This bracket carries a robot's nodding head on a turning flange; 200 a year. Datum: the flange's top, on its axis. The flange offers two M4 threads at x = 25.5, y = ±10 mm. Cables leave its middle through a collar 24 mm across and 3 mm high. The nodding axis runs along x, 123 mm up, in two flanged 8 x 16 x 5 bearings; their flanges bear on faces at x = -18 and 8. A worm motor's mounting face lies at x = 2.5, its shaft 30 mm below that axis, with a 10 mm boss and M3 threads 8 mm above it, 25 below, 9 to either side; its pinion hub starts 5.8 mm beyond that face. A 5 mm stop pin stands 12.5 mm from the nodding axis, 30 degrees below level at the rear. A round cover of 59 mm bore encloses everything above 11 mm; its front and rear halves rest on the bracket at y = ±16, each held by two M3 screws at x = 8, 21 and 53 mm up. An angle sensor's board is held on the face at x = 8 by two M2 screws at y = ±5, 135.5 mm up. The head takes 20 N from any side, 246 mm up.

Bearings, motor and stop pin must agree within hundredths, so I mill one piece from 6061-T6 instead of joining several.

The top block is 26 mm long, and both bearings share one through bore of 15.99 mm, so they line up and press in lightly. Below it a web carries the motor. It is 5.5 mm thick, because the pinion's hub starts at 5.8 mm. Four countersinks keep the screw heads out of the hub's way.

A sideways push bends this thin web. At the lower motor screws, 68 mm up, it is 20 x 178 = 3,560 N mm on some 22 mm of remaining width, about 32 MPa, far below the alloy's yield.

The leg is cranked outward at the bottom. The foot starts 12.5 mm from the axis, just clear of the cable collar, and the leg passes 15 mm above the flange, so the leads can bend away. The body is 32 mm wide and fits inside the cover.

CAD program (CadQuery, mm):

```python
"""Neck yoke. The origin lies on the nodding axis, so the flange's top is z = -123; +y is the rear."""

import math
import cadquery as cq

CLEAR = {2: 2.4, 3: 3.4, 4: 4.5, 5: 5.5}  # clearance holes; holes at the thread's own size are tapped
SINK = 6.72  # countersink for ISO 10642 M3
MODULE = 1
PINION_TEETH = 20
TILT_TEETH = 40
TILT_CENTRES = MODULE * (PINION_TEETH + TILT_TEETH) / 2
TILT_BEARING = (8, 16, 5)
READER_HOLES = 10
TILT_READER_Z = 12.5
NECK_H = 123
NECK_SCREW_X = 8
NECK_SCREW_Z = (-102, -70)
YOKE_W, YOKE_WEB, YOKE_BLOCK, YOKE_LEG, YOKE_FOOT = 32, (2.5, 8), (-18, -13, 16), (14, -63), (30, 6)
YOKE_HEEL, YOKE_SHIN = (12.5, 15), (21, 25)  # the leg is cranked, clear of the flange's cable collar: x of each step, and its height above the flange
YOKE_SCREWS, YOKE_CORNER, YOKE_BLIND, NECK_TAP = [(25.5, -10), (25.5, 10)], 8, 7, 8
TILT_PIN_R = 12.5
TILT_PIN_ANGLE = -30
TILT_PIN = (5, 20)
TILT_PIN_IN = 11.5
TILT_SEAT = TILT_BEARING[1] - 0.01
WORM_BOX_L = 46  # gearbox length
WORM_END = 14.5  # from the shaft to the gearbox's far end
WORM_BOSS = 10  # diameter of the bush round the shaft
WORM_HX = 33  # fixing holes, along the gearbox
WORM_HY = 18  # fixing holes, across
SIDES = (-1, 1)


def polar(r, angle):
    return r * math.cos(math.radians(angle)), r * math.sin(math.radians(angle))


def corners(w, h, x=0, y=0):
    return [(x + sx * w / 2, y + sy * h / 2) for sx in SIDES for sy in SIDES]


def motor_screws():
    """About a worm motor's shaft, with its motor toward -x."""
    return corners(WORM_HX, WORM_HY, WORM_END - WORM_BOX_L / 2)


def yoke_profile():
    """Seen from the front: foot, cranked leg, the web that carries the motor, and the block with the bearings."""
    (x0, x1), (left, under, top), (leg, knee), (toe, foot), (heel, arch), (shin, ankle) = YOKE_WEB, YOKE_BLOCK, YOKE_LEG, YOKE_FOOT, YOKE_HEEL, YOKE_SHIN
    crank = [(x0, arch), (heel, arch), (heel, 0), (toe, 0), (toe, foot), (shin, foot), (shin, ankle), (leg, ankle)]
    return [*((x, z - NECK_H) for x, z in crank), (leg, knee - 6), (x1, knee), (x1, top), (left, top), (left, under), (x0, under)]


def yoke_motor_screws():
    return [(y, x - TILT_CENTRES) for x, y in motor_screws()]


face = cq.Workplane("YZ", origin=(YOKE_WEB[1], 0, 0))
yoke = (
    cq.Workplane("XZ")
    .polyline(yoke_profile())
    .close()
    .extrude(YOKE_W / 2, both=True)
    .edges("|X and >Z")
    .fillet(YOKE_CORNER)
)
yoke = (
    yoke.copyWorkplane(face)
    .pushPoints([(0, 0)])
    .circle(TILT_SEAT / 2)
    .pushPoints([(0, -TILT_CENTRES)])
    .circle(WORM_BOSS / 2 + 0.5)
    .cutBlind(YOKE_BLOCK[0] - YOKE_WEB[1])
    .pushPoints([polar(TILT_PIN_R, TILT_PIN_ANGLE)])
    .circle(TILT_PIN[0] / 2 - 0.015)
    .cutBlind(-TILT_PIN_IN - 1)
    .pushPoints([(s * READER_HOLES / 2, TILT_READER_Z) for s in SIDES])
    .circle(2 / 2)
    .cutBlind(-YOKE_BLIND)
    .pushPoints(yoke_motor_screws())
    .cskHole(CLEAR[3], SINK, 90, depth=6)
)
for s in SIDES:
    yoke = (
        yoke.copyWorkplane(cq.Workplane("XZ", origin=(0, s * YOKE_W / 2, 0)))
        .pushPoints([(NECK_SCREW_X, z) for z in NECK_SCREW_Z])
        .circle(3 / 2)
        .cutBlind(s * NECK_TAP)
    )
yoke = (
    yoke.copyWorkplane(cq.Workplane("XY", origin=(0, 0, -NECK_H)))
    .pushPoints(YOKE_SCREWS)
    .circle(CLEAR[4] / 2)
    .cutBlind(YOKE_FOOT[1])
)

result = yoke
```
